- Carries the force of a 50 mm air cylinder to the load: 1,963 N pushing, 1,649 N pulling at 1 MPa.
- Measured from its tip:
  - a clevis screws onto M18 x 1.5;
  - the wiper's lip lies at 46 mm with the rod fully in;
  - a stack 67.5 mm long starts at 207.5 mm: a ring, the piston and another ring, all with 14 mm bores, held by an M12 x 1.25 nut 10.8 mm thick.
- Between wiper and stack it slides in 20 mm bushings and lip seals, at up to 1,000 mm/s in dry air.
- A brake lining grips it anywhere in the stroke with 8,200 N of squeeze, and holds 1,370 N.
- The user needs a way to hold it while tightening the clevis.
- 3,000 a year.

Seals, dry bushings and a brake lining all work on the same surface, so it has to be hard, smooth and round. I take C45, grind it centreless to 19.94 mm and hard chrome it to the 20 mm f8 size.

Both ends are turned. In front, the M18 end is 35 mm long, threaded for 32. Two flats 18 mm across follow, 7 mm long, and end at 42 mm. In use the wiper's lip never gets closer than 46 mm, so the flats cannot damage it. At assembly they could: the rod goes in tip first, and thread and flats pass through all the lip seals. A sleeve over the thread, with two tongues that fill the flats, goes through with them; it is nowhere thicker than the rod.

At the rear a 14 mm stem starts at a square shoulder, which takes the stack's push directly. The M12 thread begins 2 mm before the stack ends, so the nut clamps the stack and does not bottom on the thread's end. This thread is the thinnest section under pull: 1,649 / 92 = 18 MPa, before the nut's own tension. The whole rod is 287.5 mm long.

CAD program (CadQuery, mm):

```python
"""Piston rod."""

from math import radians, tan
import cadquery as cq

ROD_D = 20
FRONT_L = 53
ROD_COVER_L = 55
TUBE_L = 90
TUBE_AT = FRONT_L + ROD_COVER_L
HEAD_AT = TUBE_AT + TUBE_L
M12_FINE = (12, 1.25, 10.8)
M18_FINE = (18, 1.5, 16.5)
SPIGOT_L = 5
ROD_TIP_AT = -58
ROD_END_L = 35
CENTRE_D = 4  # centre hole in the rod's rear end
FLATS_AF = 18
FLATS_L = 7
PISTON_L = 19.5
DISH = 1
STEM_D = 14
CUSHION_L = 25
STEM_THREAD_L = 12.5
PISTON_AT = HEAD_AT - SPIGOT_L - PISTON_L
STEM_AT = PISTON_AT + DISH - CUSHION_L
PISTON_NUT_AT = PISTON_AT + PISTON_L - DISH + CUSHION_L
ROD_L = PISTON_NUT_AT + STEM_THREAD_L - ROD_TIP_AT

ROD_GROUND_D = ROD_D - 0.06  # f8 over its chrome
STEM_Z, STEM_THREAD_Z = STEM_AT - ROD_TIP_AT, PISTON_NUT_AT - ROD_TIP_AT - 4
ROD_FRONT = [(M18_FINE[0] / 2 - 1.2, 0), (M18_FINE[0] / 2, 1.2), (M18_FINE[0] / 2, ROD_END_L), (ROD_GROUND_D / 2, ROD_END_L + 2)]
ROD_REAR = [(M12_FINE[0] / 2 - 1, ROD_L), (M12_FINE[0] / 2, ROD_L - 1), (M12_FINE[0] / 2, STEM_THREAD_Z), (STEM_D / 2 - 0.02, STEM_THREAD_Z - 2),
            (STEM_D / 2 - 0.02, STEM_Z), (ROD_D / 2 - 0.3, STEM_Z), (ROD_GROUND_D / 2, STEM_Z - 0.3)]

rod = (
    cq.Workplane("XZ")
    .polyline([(0, 0), *ROD_FRONT, *ROD_REAR[::-1], (CENTRE_D / 2, ROD_L), (0, ROD_L - CENTRE_D / 2 / tan(radians(30)))])
    .close()
    .revolve(360, (0, 0, 0), (0, 1, 0))
)
flats = (
    cq.Workplane("XY", origin=(0, 0, ROD_END_L))
    .rarray(FLATS_AF + 4, 1, 2, 1)
    .rect(4, ROD_D)
    .extrude(FLATS_L)
)

result = rod.cut(flats)
```
